An optical sensor on a descending needle block must see when a sprung arm below has landed on a vial. A sliding link between block and arm makes that visible; on the way up it lifts the arm again. Datum: top of the block on the link's centre line; heights in mm, "front" is toward the needle.
- Guide groove in the block's side: 7.3 wide, 1.2 deep, 22 high, open at both ends, and covered only after the link is in.
- The link hangs on the block's top. It must slide up by 53 and then stop.
- With the arm raised, a 4 mm shoulder screw on it stands at -94.9, with 1 mm under its head. Once landed, the link stands on it. It wanders 0.7 sideways as the arm swings.
- A ledge under the arm, at -100.7 and from 7 to 13 in front, is where the link lifts it, with up to 8.3 N.
- 800 a year.

Everything happens in one plane, so a flat laser-cut strip does it without bends. Stainless steel, 0.8 thick, fits the 1.2 groove and the 1 mm under the screw's head.

The shank is 7 wide. A head of 10 hangs on the block's top. From -75 down the strip is 10 wide again: 53 below the block's underside, so this shoulder is the upper stop.

The lower end is a fork, open 5.6 for the 4 mm shoulder, which leaves room for the sideways wander. Its roof stands on the screw once the arm has landed. A toe reaches 4.5 further forward at -100.7, under the ledge.

The fork's front leg is the weakest section, 2.2 x 0.8. With 8.3 N at the toe's tip, 5.6 from the leg's middle, it sees 8.3 × 5.6/0.645 + 8.3/1.76 = 77 MPa, well within 304.

CAD program (build123d, mm):

```python
"""Sensor strip. Its head hangs on the needle block at y = 0. When the foot has landed, the fork stands on the arm's screw, and the block slides on down."""

import math
from build123d import *

CENTRE = (-30, 122)  # the carousel's axis
SCREW_AT = (-29, -64)
CARRIAGE_HOME = 96
PATH_ANGLE, SEAT_R, NEEDLE_Y, LIFT_Z = 33, 167, -150, 134
UNIT = Pos(*CENTRE) * Rot(0, 0, -PATH_ANGLE)
LIFT_AT = UNIT * Pos(-SCREW_AT[0], SEAT_R - NEEDLE_Y, LIFT_Z)
STRIP_GIVE = 53
ARM_BEAM = 18
BLOCK_H = 26
PIVOT = (-79.5, 6)
STRIPPER_RAISED = 10
STRIPPER_AT = LIFT_AT * Pos(SCREW_AT[0], *PIVOT) * Rot(-STRIPPER_RAISED, 0, 0)
STRIPPER_BAR = (10, 6, 66)
SOLE_T = 4
LEDGE_Y = (-60, -53)
STRIP = (7, 0.8)
STRIP_ENDS = 10
STRIP_FORK = (5.6, 10.2)
STRIP_TOE = (4.5, 2)
STRIP_HEAD = 3


def point(axis, level, spot):
    """The point at a level along an axis; spot holds the other two coordinates, in the order x, y, z."""
    return {"x": (level, *spot), "y": (spot[0], level, spot[1]), "z": (*spot, level)}[axis]


def outline(corners, radius=0):
    """A polygon; a corner's third number is its own radius."""
    with BuildSketch() as sketch:
        with BuildLine():
            Polyline([c[:2] for c in corners], close=True)
        make_face()
        for corner in corners:
            if r := corner[2] if len(corner) > 2 else radius:
                fillet(sketch.vertices().sort_by_distance((*corner[:2], 0))[0], r)
    return sketch.sketch


def prism(axis, span, sketch, mode=Mode.ADD, taper=0):
    """Extrudes a sketch along x, y or z, from one level to another."""
    plane = {"x": Plane.YZ, "y": Plane.XZ, "z": Plane.XY}[axis]
    way = Vector(point(axis, math.copysign(1, span[1] - span[0]), (0, 0)))
    faces = (Pos(point(axis, span[0], (0, 0))) * plane.location * sketch).faces()
    extrude([f if f.normal_at().dot(way) > 0 else -f for f in faces], abs(span[1] - span[0]), taper=taper, mode=mode)


HEAD_AT = LIFT_AT * Pos(SCREW_AT[0], NEEDLE_Y, CARRIAGE_HOME)
STRIP_HANG = HEAD_AT.position.Z + BLOCK_H / 2 - (STRIPPER_AT * Pos(0, LEDGE_Y[1], -STRIPPER_BAR[1] / 2 - SOLE_T)).position.Z

half, wide, (fork, deep), (toe, sole) = STRIP[0] / 2, STRIP_ENDS / 2, STRIP_FORK, STRIP_TOE
shoulder, hook, low = -(BLOCK_H + ARM_BEAM) / 2 - STRIP_GIVE, -STRIP_HANG, -STRIP_HANG - sole
side = [(wide, STRIP_HEAD), (wide, 0), (half, 0), (half, shoulder), (wide, shoulder)]
with BuildPart() as strip:
    prism("z", (0, STRIP[1]), outline([*side, (wide, low), (fork / 2, low), (fork / 2, hook + deep, 1), (-fork / 2, hook + deep, 1), (-fork / 2, low), (-wide - toe, low), (-wide - toe, hook), (-wide, hook), *((-u, v) for u, v in side[::-1])]))

result = strip.part
```
